Two drone motors sit at the end of each arm, one above and one below. We need the block that ties their plates to the arm tube; 400 a year.

Measure from the motors' common axis, x outward along the tube. The tube is carbon, 40 mm outside and 36 inside, and runs right through; it may be drilled on its sides but not above or below. The motor plates are flat, 60 mm wide, and lie 23 mm above and below the tube's axis. Each takes M4 screws at x = -57, y = ±23.5. Another block carries their outer ends and starts at x = 25. A cable hole in the tube ends at x = -83; keep clear of it.

Together the motors lift with 565 N and may twist the block about the tube. It is in plain view, in rain, and gets bumped in doorways.

The plates set the height at 46 mm, and the neighbour sets the outer end. I run the block 90 mm along the tube, from x = -65 to 25, which leaves 8 mm beyond the plate screws.

It is milled from 6061 and anodised orange, so the arm's end is easy to see. The section is flat above and below for the plates, with flanks bulging to 70 mm. They leave metal beside the 40.1 mm bore for the M4 threads and the side screws.

Over the tube only 3 mm of metal would remain. A window 56 x 44 mm takes most of that away, above and below, and saves weight at the arm's tip.

Two M3 screws on each side end in the tube's wall, so the block can neither turn nor slide. Their heads are sunk in the flanks, out of harm's way.

CAD program (CadQuery, mm):

```python
"""Tip mount. Origin on the tube's axis at the block's inner end, 65 mm inward of the motors' axis; x runs outward.

MOTOR_AT, MOUNT_FROM, NOSE_FROM and DOGS are distances from the drone's upright middle axis.
"""

import cadquery as cq

PITCH = {3: 0.5, 4: 0.7, 5: 0.8, 6: 1, 8: 1.25}  # ISO 261 coarse
LEAD = 0.5  # lead-in chamfers
MOTOR_AT = 990
TUBE_SEAT = 40.1
MOUNT_H, MOUNT_W, MOUNT_FLAT = 46, 70, 56
MOUNT_FROM = 925
NOSE_FROM = 1015
DOGS = (937, 1006, 1028)
DOG_SEAT = 32
DOG_HEAD = 6.5
PLATE_SCREW_X = 57
PLATE_SCREW_Y = 23.5
PLATE_THREAD = 8.5
BOTH = (1, -1)


def facing(at, normal):
    """A workplane on a face; its z looks out of the face."""
    return cq.Workplane(cq.Plane(origin=at, xDir=(1, 0, 0), normal=normal))


def tapped(body, d, depth):
    """Blind threads, drilled three pitches deeper."""
    return body.cboreHole(d - PITCH[d], d, depth, depth + 3 * PITCH[d])


def plate_threads(body, stations):
    """M4 threads above and below, for the motor plates."""
    points = [(x, y * PLATE_SCREW_Y) for x in stations for y in BOTH]
    for s in BOTH:
        face = facing((0, 0, s * MOUNT_H / 2), (0, 0, s))
        body = tapped(body.copyWorkplane(face).pushPoints(points), 4, PLATE_THREAD)
    return body


def dog_threads(body, stations):
    points = [(x, 0) for x in stations]
    for s in BOTH:
        face = facing((0, s * MOUNT_W / 2, 0), (0, s, 0))
        body = (
            body.copyWorkplane(face)
            .pushPoints(points)
            .cboreHole(3, DOG_HEAD, MOUNT_W / 2 - DOG_SEAT, MOUNT_W / 2)
        )
    return body


MOUNT_POCKET = (56, 44)  # the window under the motors

length = NOSE_FROM - MOUNT_FROM

# Flat above and below, with bulged flanks.
mount = (
    cq.Workplane("YZ")
    .moveTo(MOUNT_FLAT / 2, -MOUNT_H / 2)
    .threePointArc((MOUNT_W / 2, 0), (MOUNT_FLAT / 2, MOUNT_H / 2))
    .lineTo(-MOUNT_FLAT / 2, MOUNT_H / 2)
    .threePointArc((-MOUNT_W / 2, 0), (-MOUNT_FLAT / 2, -MOUNT_H / 2))
    .close()
    .moveTo(0, 0)
    .circle(TUBE_SEAT / 2)
    .extrude(length)
    .faces("<X or >X")
    .edges("%CIRCLE")
    .edges(cq.selectors.RadiusNthSelector(0))
    .chamfer(LEAD)
)

pocket = (
    cq.Workplane("XY")
    .box(*MOUNT_POCKET, 2 * MOUNT_H)
    .edges("|Z")
    .fillet(9)
    .translate((length / 2 + 2, 0, 0))
)
mount = mount.cut(pocket)

mount = plate_threads(mount, [MOTOR_AT - PLATE_SCREW_X - MOUNT_FROM])
mount = dog_threads(mount, [x - MOUNT_FROM for x in DOGS[:2]])

result = mount
```
